Where a vacuum cleaner's tool socket is screwed to the front of its dust bin, the joint and its screws need a smooth shroud. Distances are forward from the bin's axis, and heights from the socket's axis, which crosses it. The socket is a tube 39 mm across, with a box 22 mm wide below it that reaches down to -33 mm. A catch block 18.4 mm wide stands on the tube ahead of 78 mm and rises to +25 mm; its lever must stay free. The bin behind is a cylinder of radius 51, with a band of radius 53 round its rim from +11.5 mm up. On each side the bin has a springy arm at 54 mm forward and -2.5 mm, with a barb 5 mm high and 3 mm long that reaches 26.5 mm from the middle. The shroud is put on from the front before the socket and carries only handling loads. Production is 100,000 a year.

With hardly any load, this is a matter of shape and cheap fitting: a painted ABS moulding with a 1.8 mm wall and no screws.

The outside widens from the socket toward the bin, so the mould's core draws out in one direction. The front edge leans back toward the bottom. The rear edge follows the bin's cylinder with about 0.2 mm of gap and ends in a small land 42 mm ahead of the axis, not in a feather edge.

Openings let the neighbours through: a round one about 0.4 mm wider than the tube, a straight one for the box, which passes through the underside, and a slot 18.8 mm wide at the top for the catch block.

Each side has a window 3.2 mm long and 6.4 mm high. The barb springs into it as the cover is pushed home. Two slides in the mould form these windows.

CAD program (CadQuery, mm):

```python
"""Inlet cover. x runs backward from the bin's axis, so forward is negative; z = 0 lies 22.5 above the socket's axis."""

from math import cos, hypot, radians, sin, tan
import cadquery as cq

GAP = 0.2
DRAFT = 0.6
BAND_R = 53
BIN_R = 51
INLET_Z = -22.5
SOCKET_R = 19.5
BOX_Y = 11
CATCH_PIN_L = 18
COWL_END = -42  # the cover ends in a land, not a feather edge
WINDOW = (-54, -25, 3.2, 6.4)  # x, z, length, height
COWL = [(-81, 18, (21, -1.5, 14), (21, -44, 12)), (-75.5, 18, (25.5, 0.5, 11), (23, -47, 6)), (-34, 0, (35, 1, 13), (26, -49, 5))]  # x, rake, upper and lower corner


def cowl(wall):
    """The inlet cover's outside, moved in by wall."""
    wires = []
    for (x, rake, upper, lower), shift in zip(COWL, (1, 0.4, 0.5)):
        a = radians(rake)
        plane = cq.Plane(origin=(x + shift * wall, 0, INLET_Z), xDir=(0, 1, 0), normal=(cos(a), 0, sin(a)))
        (y1, z1, r1), (y0, z0, r0) = upper, lower
        v1, v0 = (z1 - INLET_Z) / cos(a), (z0 - INLET_Z) / cos(a)
        slope = (y1 - y0) / (v1 - v0)
        top, bottom = v1 - wall, v0 + wall
        y_top = y1 - slope * wall - wall * hypot(1, slope)
        y_bottom = y0 + slope * wall - wall * hypot(1, slope)
        corners = [(y_bottom, bottom), (y_top, top), (-y_top, top), (-y_bottom, bottom)]
        wire = cq.Wire.makePolygon([plane.toWorldCoords(c) for c in corners], close=True)
        wire = wire.fillet2D(r1 - wall, cq.Workplane(obj=wire).vertices(">Z").vals())
        wire = wire.fillet2D(r0 - wall, cq.Workplane(obj=wire).vertices("<Z").vals())
        wires.append(wire)
    return cq.Workplane(obj=cq.Solid.makeLoft(wires, True))


def cowl_openings():
    """What the inlet cover leaves free for the socket and the bin."""
    socket_r = SOCKET_R + 0.1
    socket = cq.Workplane(
        obj=cq.Solid.makeCone(
            socket_r, socket_r + 30 * tan(radians(DRAFT)), 30, cq.Vector(-95, 0, INLET_Z), cq.Vector(1, 0, 0)
        )
    )
    width, height = 2 * (BOX_Y + 0.1), INLET_Z + 60
    spread = 2 * 60 * tan(radians(DRAFT))
    box = (
        cq.Workplane("YZ", origin=(-95, 0, (INLET_Z - 60) / 2))
        .rect(width, height)
        .workplane(offset=60)
        .rect(width + spread, height + spread)
        .loft(ruled=True)
    )
    end = cq.Workplane("XY", origin=(COWL_END, -60, -80)).box(30, 120, 110, centered=False)
    bin_body = (
        cq.Workplane("XZ")
        .polyline([(0, -60), (BIN_R - 0.2, -60), (BIN_R + GAP, -13.2), (BAND_R + GAP, -11.2), (BAND_R + 0.3, 5), (0, 5)])
        .close()
        .revolve(360, (0, 0, 0), (0, 1, 0))
    )
    return [socket, box, end, bin_body]


def catch_slot():
    width, height = CATCH_PIN_L + 0.8, 11
    spread = 2 * 20 * tan(radians(DRAFT))
    return (
        cq.Workplane("ZY", origin=(-77, 0, -0.5))
        .rect(height, width)
        .workplane(offset=20)
        .rect(height + spread, width + spread)
        .loft(ruled=True)
    )


def cowl_windows():
    x, z, length, height = WINDOW
    return cq.Workplane("XY", origin=(x, 0, z)).box(length, 120, height).edges("|Y").fillet(0.5)


result = cowl(0).cut(cowl(1.8))
for opening in [*cowl_openings(), cowl_windows(), catch_slot()]:
    result = result.cut(opening)
```
